The base carries a removable encoder on a motor's rear bracket. Distances run back from the bracket's face; angles are from +x.

- Bracket: bore 38 x 3.3 mm; four M3 screws at radius 46.5, 40° and every 90°; 3 mm dowel at radius 28, 270°, standing out 3 mm.
- Spindle bearings 16 x 5 mm, starting at 7.2 and 14.2, pushed toward each other. The spindle's 18 mm head turns from 0.4 to 4.9, with a coupling ahead of it.
- Lamp: 4.7 mm, foot at 13.2, radius 18, 0°. A 44 mm disc turns at 22.2.
- Circuit board at 26.4 on three M3 screws, radius 28, 30° and every 120°.
- Cover: joint at 7.7, bore 75.4 mm, outline 84.6 mm square with corners cut; M3 screws at radius 45, 55° and every 90°.
- O-rings 77 x 1.5 mm seal both joints.
- IP67; 20,000 a year.

Everything optical hangs on this part, so one piece should hold bearings, lamp and board. I die-cast it in A380, with hub, posts, lamp pillar and both O-ring grooves as cast.

The plate is 7.7 mm thick at its rim and hollowed to a 3 mm floor. Its grooves are 1.15 mm deep and squeeze the 1.5 mm cords by 23 %. A 38 mm spigot, 2.5 mm high, centres the base in the bracket, and the hollow inside it gives the coupling room. The off-centre dowel hole lets the base seat one way only.

In the hub a shoulder 2 mm wide parts the two bearings and takes their preload. Spigot and front seat are turned together, and the rear seat is cut true to the spigot. Three posts carry the board, faced at one height so that it lies parallel to the disc. The lamp's pillar stops at 16.2 mm, well short of the disc. A 2.5 mm lip locates the cover.

The part in build123d (millimetres):

```python
"""Encoder base. z runs back from the motor's mounting face; the bracket's face lies at z = 102.3."""

from functools import cache
from math import cos, radians, sin, tan
from build123d import *

BRACKET_BACK = 102.3
BASE_BACK = 110
STOCK = 0.6
DRAFT = 1.5
CORE_DRAFT = 3
PIN_DRAFT = 2
SLIP = 0.04  # play of a spigot, off its diameter
CORD, GROOVE_W, GROOVE_DEPTH = 1.5, 2, 1.15  # the encoder's O-rings
DOWEL_D = 3
B688 = (8, 16, 5)
SEAT_FIT = 0.008
BASE_W = 84.6
BASE_CUT = 69.8
BASE_SCREW_R = 46.5
BASE_SCREW_ANGLE = 40
COVER_SCREW_R = 45
COVER_SCREW_ANGLE = 55
COVER_BORE = 75.4
BASE_SPIGOT_D, BASE_SPIGOT_H, BASE_FLOOR, BASE_ROOM_D, BASE_LIP_H, BASE_SEAL_D = 38, 2.5, 105.3, 70, 2.5, 77
BASE_DOWEL_LENGTH = 6
SPINDLE_SEAT_Z = 109.5
BASE_HUB_FRONT, BASE_HUB_END, BASE_SHOULDER_D, BASE_SHOULDER_W = 107.9, 121, 14, 2
BASE_SHOULDER_Z = SPINDLE_SEAT_Z + B688[2]
SPINDLE_BEARINGS_Z = (SPINDLE_SEAT_Z, BASE_SHOULDER_Z + BASE_SHOULDER_W)
TRACK_R = 18
LED_D, LED_Z, LED_PILLAR_END = 4.7, 115.5, 118.5
POST_R, POST_ANGLE, POST_D, POST_TAP_DEPTH = 28, 30, 6.4, 6.2
ENCODER_BOARD_Z = 128.7


def lean(height, angle):
    """What a drafted wall gains over its height."""
    return height * tan(radians(angle))


def polar(radius, angle):
    return radius * cos(radians(angle)), radius * sin(radians(angle))


def bolt_circle(radius, first, count=4):
    return [polar(radius, first + 360 / count * k) for k in range(count)]


BASE_SCREWS = bolt_circle(BASE_SCREW_R, BASE_SCREW_ANGLE)
COVER_SCREWS = bolt_circle(COVER_SCREW_R, COVER_SCREW_ANGLE)
POSTS = bolt_circle(POST_R, POST_ANGLE, 3)
BASE_DOWEL = POSTS[2]


def level(z):
    return Plane.XY.offset(z)


def outline(points, plane=Plane.XY):
    """A closed sketch through points; a third number rounds that corner."""
    with BuildSketch(plane) as sketch:
        with BuildLine():
            Polyline(*[p[:2] for p in points], close=True)
        make_face()
        for x, y, radius in [p for p in points if len(p) == 3]:
            fillet(sketch.vertices().sort_by_distance((x, y, 0))[0], radius)
    return sketch.sketch


def section(points):
    """Half a section through the axis, as (radius, z), for a revolve."""
    return outline(points, Plane.XZ)


def circles(places, diameter, z):
    with BuildSketch(level(z)) as sketch:
        with Locations(*places):
            Circle(diameter / 2)
    return sketch.sketch


def cones(places, diameter, z0, z1, angle):
    """Drafted bosses or core pins: diameter at z0, growing toward z1."""
    with BuildPart() as part:
        with Locations(*places):
            add(revolved([(0, z0), (diameter / 2, z0), (diameter / 2 + lean(abs(z1 - z0), angle), z1), (0, z1)]))
    return part.part


def revolved(points):
    with BuildPart() as part:
        revolve(section(points), Axis.Z)
    return part.part


def tapped_hole(size, pitch, tap_depth, drill_depth, point=True):
    """A blind tapped hole from z = 0 downward, with its deeper core hole."""
    r, core = size / 2, (size - pitch) / 2
    return revolved([(0, 0), (r, 0), (r, -tap_depth), (core, -tap_depth), (core, -drill_depth),
                     (0, -drill_depth - (lean(core, 31) if point else 0))])


def drilled_hole(diameter, depth):
    """A blind hole from z = 0 downward, with the drill's point."""
    return revolved([(0, 0), (diameter / 2, 0), (diameter / 2, -depth), (0, -depth - lean(diameter / 2, 31))])


BASE_DOWEL_DRILL_DEPTH = BASE_DOWEL_LENGTH / 2 + 1


def base_outline(z):
    half, cut = BASE_W / 2, BASE_CUT - BASE_W / 2
    corners = [(half, cut), (cut, half), (-cut, half), (-half, cut), (-half, -cut), (-cut, -half), (cut, -half), (half, -cut)]
    return outline([(x, y, 4) for x, y in corners], level(z))


BASE_PARTING = BRACKET_BACK - STOCK
BASE_SPIGOT_R, BASE_FRONT = (BASE_SPIGOT_D - SLIP) / 2, BRACKET_BACK - BASE_SPIGOT_H
BASE_SPIGOT = [(BASE_SPIGOT_R - 0.3, BASE_FRONT), (BASE_SPIGOT_R, BASE_FRONT + 0.3), (BASE_SPIGOT_R, BRACKET_BACK)]
BASE_SEAT_R, BASE_SHOULDER_MIDDLE = (B688[1] - SEAT_FIT) / 2, BASE_SHOULDER_Z + BASE_SHOULDER_W / 2
BASE_SEAT_ENDS = [(BASE_HUB_FRONT, BASE_SHOULDER_Z, 1), (BASE_HUB_END, SPINDLE_BEARINGS_Z[1], -1)]  # mouth, floor, way in
BASE_SEATS = [[(BASE_SEAT_R + 0.3, mouth), (BASE_SEAT_R, mouth + way * 0.3), (BASE_SEAT_R, floor), (BASE_SHOULDER_D / 2, floor)] for mouth, floor, way in BASE_SEAT_ENDS]
BASE_GROOVE_R = (BASE_SEAL_D + CORD) / 2


def base_front_hollow():
    """Room for the Oldham coupling, inside the base's spigot."""
    front = BASE_FRONT - STOCK
    return revolved([(0, front), (15.8, front), (15.5, BRACKET_BACK + 0.3, 0.8), (10.3, BRACKET_BACK + 0.3, 0.8), (9.9, BASE_HUB_FRONT, 0.5), (0, BASE_HUB_FRONT)])


def base_seat_core(mouth, floor, way):
    """The cast hole for one of the spindle's bearings, as far as the middle of the shoulder between them."""
    mouth, floor, r, shoulder_r = mouth - way * STOCK, floor - way * STOCK, BASE_SEAT_R - 0.25, BASE_SHOULDER_D / 2 - 0.3
    return revolved([(0, mouth), (r, mouth), (r - lean(abs(floor - mouth), CORE_DRAFT), floor), (shoulder_r, floor),
                     (shoulder_r - 0.15, BASE_SHOULDER_MIDDLE), (0, BASE_SHOULDER_MIDDLE)])


def face_groove(floor, mouth):
    """A cast groove for one of the encoder's O-rings."""
    return section([(BASE_GROOVE_R + side * (GROOVE_W / 2 + lean(abs(z - floor), 6)), z) for side, z in ((-1, floor), (1, floor), (1, mouth), (-1, mouth))])


@cache
def base_casting():
    lip_end, hub_end, lip_r, room_r = BASE_BACK + BASE_LIP_H, BASE_HUB_END + STOCK, COVER_BORE / 2 - 0.15, BASE_ROOM_D / 2
    with BuildPart() as part:
        extrude(base_outline(BASE_PARTING), BASE_BACK - BASE_PARTING, taper=PIN_DRAFT)
        add(cones([(0, 0)], BASE_SPIGOT_D + STOCK, BASE_FRONT - STOCK, BASE_PARTING, 5))
        # Lip, tray, bearing hub, board posts and lamp pillar
        revolve(section([(0, BASE_BACK), (lip_r, BASE_BACK), (lip_r - 0.25, lip_end), (0, lip_end)]), Axis.Z)
        revolve(section([(0, lip_end), (room_r, lip_end), (room_r - 0.5, BASE_FLOOR, 1), (0, BASE_FLOOR)]), Axis.Z, mode=Mode.SUBTRACT)
        revolve(section([(0, BASE_FLOOR), (12.6, BASE_FLOOR), (12.3, SPINDLE_SEAT_Z + 1), (11.3, SPINDLE_SEAT_Z + 2), (10.9, hub_end), (0, hub_end)]), Axis.Z)
        add(cones(POSTS, POST_D, ENCODER_BOARD_Z + STOCK, BASE_FLOOR, DRAFT))
        add(cones([(TRACK_R, 0)], 7.2, LED_PILLAR_END, BASE_FLOOR, PIN_DRAFT))
        add(cones([(TRACK_R, 0)], 3.2, BASE_FLOOR + 3, LED_PILLAR_END, CORE_DRAFT), mode=Mode.SUBTRACT)
        add(base_front_hollow(), mode=Mode.SUBTRACT)
        add([base_seat_core(*ends) for ends in BASE_SEAT_ENDS], mode=Mode.SUBTRACT)
        revolve(face_groove(BRACKET_BACK + GROOVE_DEPTH, BASE_PARTING), Axis.Z, mode=Mode.SUBTRACT)
        revolve(face_groove(BASE_BACK - GROOVE_DEPTH, BASE_BACK), Axis.Z, mode=Mode.SUBTRACT)
    return part.part


with BuildPart() as part:
    add(base_casting())
    revolve(section([(0, 95), (0, BASE_FRONT), *BASE_SPIGOT, (60, BRACKET_BACK), (60, 95)]), Axis.Z, mode=Mode.SUBTRACT)
    revolve(section([(0, 125), (13, 125), (13, BASE_HUB_END), *BASE_SEATS[1], *BASE_SEATS[0][::-1], (0, BASE_HUB_FRONT)]), Axis.Z, mode=Mode.SUBTRACT)
    split(bisect_by=level(ENCODER_BOARD_Z), keep=Keep.BOTTOM)
    extrude(circles(BASE_SCREWS, 3.4, BASE_PARTING), 10, mode=Mode.SUBTRACT)
    extrude(circles(COVER_SCREWS, 3, BASE_PARTING), 10, mode=Mode.SUBTRACT)
    with Locations(Pos(*BASE_DOWEL, BRACKET_BACK) * Rot(180, 0, 0)):  # its dowel lets the encoder seat one way only
        add(drilled_hole(DOWEL_D + 0.1, BASE_DOWEL_DRILL_DEPTH), mode=Mode.SUBTRACT)
    extrude(circles([(TRACK_R, 0)], LED_D + 0.1, LED_Z), 5, mode=Mode.SUBTRACT)
    with Locations(*[(x, y, ENCODER_BOARD_Z) for x, y in POSTS]):
        add(tapped_hole(3, 0.5, POST_TAP_DEPTH, POST_TAP_DEPTH + 1.5), mode=Mode.SUBTRACT)

result = part.part
```
